This part carries the plug on the rear of a 40 mm fan. x runs rearward from the fan's rear face; heights are from its axis.

Two M3 screws on a 32 mm spacing, 16 below the axis, can hold it. The fan offers two 1.9 holes, 3.6 deep, 18.1 either side and 13.2 below. Eight leads arrive through a window at the lower corner, 9 to 13.3 out.

It holds eight flat contacts, 0.8 thick: a fork 3 wide, a shoulder, a shank 2 wide. They sit 5 apart in two rows 2.5 apart, centred 14.2 below. Earth leads 12 V by 1 mm, and 12 V leads the signals by 1. Their tails are soldered to a board 21.4 by 14.5 by 1, at x = 3 to 4. Plugging and unplugging take about 7 N.

The header's shroud is 24.5 by 6 with three slots below, 5 apart; the plug's end belongs at x = 22.3. A light rod with a 2.2 foot and a 0.9 side tooth must snap in at 8.3 out on the leads' side, 6 below. UL 94 V-0.

Contacts pressed into plastic, next to soldering, call for PBT-GF30 V0. It is one injection moulding with a straight pull: the core forms the board's tray, the cavity the plug and its contact rooms.

Ears 6.2 thick go under the two screw heads, and two 1.7 pegs set the position, since the screws have play in their holes.

Each contact has a room 3.6 by 1.4 with a funnel at its mouth. Rooms are 10.8, 11.8 or 12.8 deep, so identical contacts make in the right order. A slot 1.92 wide grips the 2.0 shank, and the room's floor stops the shoulder when the header pushes. When it pulls, the board bears on two ribs, so the press fit isn't relied on.

Three fins under the plug run in the shroud's slots. The tray is open above, and the leads enter through a notch in the ear. An oval eye, 2.4 wide and 0.9 longer, lets the rod's tooth through.

The part in CadQuery (millimetres):

```python
"""Connector holder. Two screw ears, an open tray for the board, and the plug with its guide fins."""

from math import atan2, cos, degrees, radians, sin, tan
import cadquery as cq

FAN, CORNER_R, HOLE_PITCH, HOLE_D = 40, 3.5, 32, 3.5
LEAD_WINDOW = [(9, -20.5), (10.2, -20.5), (10.2, -19.1), (13.3, -19.1), (13.3, -15.6), (9, -18.4)]
DRAFT = 0.6
PEG_D = 1.7
PEG_L = 2
PEGS = [(-18.1, -13.2), (18.1, -13.2)]
TIGHT = 0.08
EAR_L, EAR_TOP, TRAY_W, TRAY_L, TRAY_WALL = 6.2, -12.3, 24.4, 11.3, 1.2
CHEEK = [(4, -2.5), (9.5, -7.5)]
PLUG_L, PLUG_Z, PLUG_H, FIN_PITCH, FIN_W, FIN_H = 22.3, -14.2, 5.8, 5, 1, 2.2
NOTCH_L, NOTCH_W, NOTCH_DEPTH, KEYWAY_Y, KEYWAY_L = 1.8, 12, 0.4, 10, 3.5
ROW_PITCH, ROOM_W, ROOM_H, ROOM_L, FUNNEL, PLUG_BACK = 2.5, 3.6, 1.4, 10.8, 0.45, 7.8
CONTACT_T = 0.8
SHANK_W = 2
FORK_SUNK = 0.7
SETBACKS = [2, 2, 2, 2, 1, 0, 2, 2]  # earth makes first, then 12 V, and the signals last
BOARD_X = 3
BOARD_T = 1
LED_AT = (8.3, -6)
EYE_X, EYE_D, SHELF, SHELF_Z = (6.3, 7.3), 2.4, (5.7, 5.1), -8.9
TOOTH = 0.9
CORNER = HOLE_PITCH / 2
CONTACTS = [(FIN_PITCH * (i - 1.5), PLUG_Z + ROW_PITCH * j) for j in (-0.5, 0.5) for i in range(4)]
PIPE_LEAN = degrees(atan2(CORNER - LED_AT[0], CORNER - LED_AT[1]))


def slope(angle):
    return tan(radians(angle))


def toward(point, length, angle):
    return point[0] + length * cos(radians(angle)), point[1] + length * sin(radians(angle))


def tray_room():
    """The inside of the tray, which is open above its rear wall."""
    room = (
        cq.Workplane("YZ")
        .moveTo(0, TRAY_WALL - FAN / 2)
        .rect(TRAY_W - 2 * TRAY_WALL, FAN / 2, centered=(True, False))
        .extrude(TRAY_L, taper=DRAFT)
    )
    rear_wall = (
        cq.Workplane("XY")
        .box(TRAY_L - PLUG_BACK, FAN, FAN, centered=(False, True, False))
        .translate((PLUG_BACK, 0, PLUG_Z + PLUG_H / 2 - FAN))
    )
    return room.cut(rear_wall)


inner, top = TRAY_W / 2 - TRAY_WALL, PLUG_Z + PLUG_H / 2
part = (
    cq.Workplane("YZ")
    .moveTo(0, -FAN / 2)
    .rect(TRAY_W, FAN / 2 + CHEEK[0][1], centered=(True, False))
    .extrude(TRAY_L, taper=DRAFT)
)
part = part.cut(
    cq.Workplane("XZ")
    .polyline([(CHEEK[0][0], 0), *CHEEK, (TRAY_L, top), (TRAY_L, 0)])
    .close()
    .extrude(FAN, both=True)
)

ears = (
    cq.Workplane("YZ")
    .moveTo(CORNER_R - FAN / 2, -FAN / 2)
    .lineTo(FAN / 2 - CORNER_R, -FAN / 2)
    .tangentArcPoint((CORNER_R, CORNER_R))
    .lineTo(FAN / 2, EAR_TOP - 0.8)
    .tangentArcPoint((-0.8, 0.8))
    .lineTo(0.8 - FAN / 2, EAR_TOP)
    .tangentArcPoint((-0.8, -0.8))
    .lineTo(-FAN / 2, CORNER_R - FAN / 2)
    .tangentArcPoint((CORNER_R, -CORNER_R))
    .close()
    .extrude(EAR_L, taper=DRAFT)
)
part = part.union(ears).cut(tray_room())

plug = (
    cq.Workplane("YZ", origin=(TRAY_L, 0, 0))
    .moveTo(0, PLUG_Z)
    .rect(TRAY_W - 2 * TRAY_L * slope(DRAFT), PLUG_H)
    .extrude(PLUG_L - TRAY_L, taper=DRAFT)
)
fins = (
    cq.Workplane("YZ", origin=(TRAY_L, 0, 0))
    .pushPoints([(i * FIN_PITCH, PLUG_Z - PLUG_H / 2) for i in (-1, 0, 1)])
    .rect(FIN_W + 0.2, 2 * FIN_H)
    .extrude(PLUG_L - TRAY_L, taper=DRAFT)
)
part = part.union(plug).union(fins)

for (y, z), setback in zip(CONTACTS, SETBACKS):  # each room has a funnel
    for grow, depth, taper in ((0, ROOM_L + setback, DRAFT), (2 * FUNNEL, FORK_SUNK, 35)):
        part = part.cut(
            cq.Workplane("ZY", origin=(PLUG_L, 0, 0))
            .moveTo(z, y)
            .rect(ROOM_H + grow, ROOM_W + grow)
            .extrude(depth, taper=taper)
        )
part = part.cut(
    cq.Workplane("YZ", origin=(PLUG_BACK, 0, 0))
    .pushPoints(CONTACTS)
    .rect(SHANK_W - TIGHT, CONTACT_T)
    .extrude(PLUG_L - PLUG_BACK)
)

# the board bears on two ribs, and so keeps the contacts from pulling out
rib_l = PLUG_BACK - BOARD_X - BOARD_T
spread = 2 * rib_l * slope(DRAFT)
part = part.union(
    cq.Workplane("ZY", origin=(PLUG_BACK, 0, 0))
    .pushPoints([(PLUG_Z, -FIN_PITCH), (PLUG_Z, FIN_PITCH)])
    .rect(ROW_PITCH + ROOM_H + spread, FIN_W + spread)
    .extrude(rib_l, taper=DRAFT)
)

# an oval eye, which lets the tooth of the light pipe through
part = part.union(
    cq.Workplane("YZ", origin=(EYE_X[0], 0, 0))
    .moveTo(inner + 0.5 - SHELF[0] / 2, SHELF_Z + SHELF[1] / 2)
    .rect(*SHELF)
    .moveTo(*toward(LED_AT, -TOOTH / 2, 90 - PIPE_LEAN))
    .slot2D(TOOTH + EYE_D, EYE_D, 90 - PIPE_LEAN)
    .extrude(EYE_X[1] - EYE_X[0])
)

# way in for the leads
part = part.cut(
    cq.Workplane("YZ")
    .polyline([(inner - 2, LEAD_WINDOW[3][1]), *LEAD_WINDOW[3:5], (inner - 2, LEAD_WINDOW[4][1])])
    .close()
    .extrude(EAR_L - 1, taper=DRAFT)
)

peg = (
    cq.Workplane("XY")
    .polyline([
        (0, 0),
        (0, PEG_D / 2),
        (0.3 - PEG_L, PEG_D / 2 - (PEG_L - 0.3) * slope(DRAFT)),
        (-PEG_L, PEG_D / 2 - PEG_L * slope(DRAFT) - 0.3),
        (-PEG_L, 0),
    ])
    .close()
    .revolve(360, (0, 0, 0), (1, 0, 0))
)
for y, z in PEGS:
    part = part.union(peg.translate((0, y, z)))

part = part.cut(
    cq.Workplane("XY").box(2 * NOTCH_L, NOTCH_W, 2 * NOTCH_DEPTH).translate((0, -1, -FAN / 2))
)
for y in (-KEYWAY_Y, KEYWAY_Y):
    part = part.cut(
        cq.Workplane("XY")
        .box(2 * KEYWAY_L, FIN_W, 2 * NOTCH_DEPTH)
        .translate((PLUG_L, y, PLUG_Z - PLUG_H / 2))
    )
part = part.cut(
    cq.Workplane("YZ")
    .pushPoints([(CORNER, -CORNER), (-CORNER, -CORNER)])
    .circle(HOLE_D / 2)
    .extrude(EAR_L)
)

result = part
```
